- Locks and seals the joint between a soft tube and a rigid dip tube inside a culture flask.
- Datum: the soft tube's end face; plus is toward the dip tube's tip.
- Soft tube: TPE, 11 outside, 6 bore, straight from -14 to 0.
- Dip tube: polypropylene, 6.35 outside, on the same axis, from -13 out to +139.
- The joint often stands above the liquid, so it must not let air into the suction.
- It goes in and out through a neck of 30 bore and must not catch on the rim.
- Pull along the dip tube: 15 N.
- Touches culture medium; gamma sterilised; 4 to 40 °C.
- 20,000 a year.

An airtight joint between unlike tubes is easiest to get by moulding over both. I use a TPE that bonds to polypropylene as well as to the soft tube.

The sleeve reaches 10 back over the soft tube and 9 forward over the dip tube. The forward bond covers π × 6.35 × 9 = 180 mm², so 15 N loads it with under 0.1 MPa. The lap of 10 stops 3 short of the dip tube's inner end, which means that the rigid tube backs the soft wall wherever moulding pressure squeezes it.

The body is 13.6 across, with a wall of 1.3 on the soft tube, and passes the 30 neck easily. At the back it ramps up from 12 across over 1.5, and at the front it steps down to a 9 nose. The corners of ramp, step and nose are rounded by 1, to help it slide past the rim.

CAD program (OpenSCAD, mm):

```openscad
// Dip coupling. z from the soft tube's end face toward the dip tube's tip.

$fn = 96;

TUBE_R = 6.35 / 2;
BEND_R = 5.5;
COUPLING_R = 6.8;
COUPLING_L = 17;
COUPLING_LAP = 10;
HEEL_R = 6;
HEEL_L = 1.5;
NOSE_R = 4.5;
NOSE_L = 2;
FILLET_R = 1;

front = COUPLING_L - COUPLING_LAP;

// The arc that rounds corner p between its neighbours a and b, counterclockwise.
function fillet(a, p, b, r, steps = 24) =
    let (
        u = (a - p) / norm(a - p),
        v = (b - p) / norm(b - p),
        half = acos(u * v) / 2,
        centre = p + (u + v) / norm(u + v) * r / sin(half),
        start = atan2(u[0], -u[1]),
        sweep = 180 - 2 * half
    )
    [for (i = [0 : steps])
        let (t = start + sweep * i / steps)
        centre + r * [cos(t), sin(t)]];

module section() {
    heel = [HEEL_R, -COUPLING_LAP];
    heel_top = [COUPLING_R, HEEL_L - COUPLING_LAP];
    shoulder = [COUPLING_R, front];
    nose_root = [NOSE_R, front];
    nose_tip = [NOSE_R, front + NOSE_L];
    bore_tip = [TUBE_R, front + NOSE_L];

    polygon(concat(
        [[BEND_R, -COUPLING_LAP], heel],
        fillet(heel, heel_top, shoulder, FILLET_R),
        fillet(heel_top, shoulder, nose_root, FILLET_R),
        [nose_root],
        fillet(nose_root, nose_tip, bore_tip, FILLET_R),
        [bore_tip, [TUBE_R, 0], [BEND_R, 0]]
    ));
}

module coupling() {
    rotate_extrude() section();
}

coupling();
```
